Two of these tie a carrier's side rails together at the rear, one 219 mm above the other, and carry a brake-resistor unit of about 2.5 kg behind them. The rails are 25 mm square tubes with inner faces 300 mm apart; measured from the middle between them, the unit's M5 bolts pass through each tube lengthwise to the carrier at 60 mm to either side. A cable clip's upright M5 bolt passes through the upper one, 14.5 mm to the right of the middle, while the lower one sits in spray and must not hold water. The shop needs 200 a year and wants one part for both places.

With 2.5 kg on four bolts the bending is slight. What matters is that the tube isn't crushed when the M5 bolts are drawn up across it. I take the rails' own section, 25 x 1.6 square tube in S235, sawn to 300 mm so that it butts between the rails and is welded there. Under a nut 8 mm across, its wall gives way at about 3 kN, and an M5 bolt of class 8.8 pulls about 5.5 kN at its usual 5.5 N m. So the bolts through this tube get lock nuts and no more than 2 N m above the drag felt as the nut runs down the thread, which gives about 2 kN.

Three 5.5 mm holes go right through: two for the resistor unit, 120 mm apart, and an upright one 14.5 mm off the middle. Both tubes get all three. In the upper one the third hole takes the clip's bolt. In the lower one it is the drain, which it needs because the rails close both ends. One drilling pattern then serves both places.

CAD program (FreeCAD, mm):

```python
"""Rear tube. The origin is in its middle; x runs along it to the carrier's left, and z is up."""

import FreeCAD as App
import Part
from FreeCAD import Vector

Y = Vector(0, 1, 0)
Z = Vector(0, 0, 1)
CLEAR = {3: 3.4, 4: 4.5, 5: 5.5, 6: 6.6, 8: 9, 10: 11, 12: 13.5}  # ISO 273, medium
RAIL, RAIL_WALL, RAIL_IN = 25, 1.6, 150
HEAT_BOLT_Y = 60
GUIDE_CLIP_Y = -14.5


def rounded_bar(size, radius, x0, x1):
    bar = Part.makeBox(x1 - x0, size, size, Vector(x0, -size / 2, -size / 2))
    long_edges = [e for e in bar.Edges if abs(e.CenterOfMass.x - (x0 + x1) / 2) < 1e-6]
    return bar.makeFillet(radius, long_edges)


def square_tube(size, wall, x0, x1):
    outer = rounded_bar(size, 2 * wall, x0, x1)
    inner = rounded_bar(size - 2 * wall, wall, x0, x1)
    return outer.cut(inner)


def rod(d, start, way, length):
    return Part.makeCylinder(d / 2, length, start, way)


REAR_TUBE_HOLES = [(-HEAT_BOLT_Y, Y), (HEAT_BOLT_Y, Y), (GUIDE_CLIP_Y, Z)]  # for the resistor unit and the cable clip; in the lower tube the third is a drain

result = square_tube(RAIL, RAIL_WALL, -RAIL_IN, RAIL_IN)
for x, way in REAR_TUBE_HOLES:
    result = result.cut(rod(CLEAR[5], Vector(x, 0, 0) - way * RAIL, way, 2 * RAIL))

Part.show(result)
```
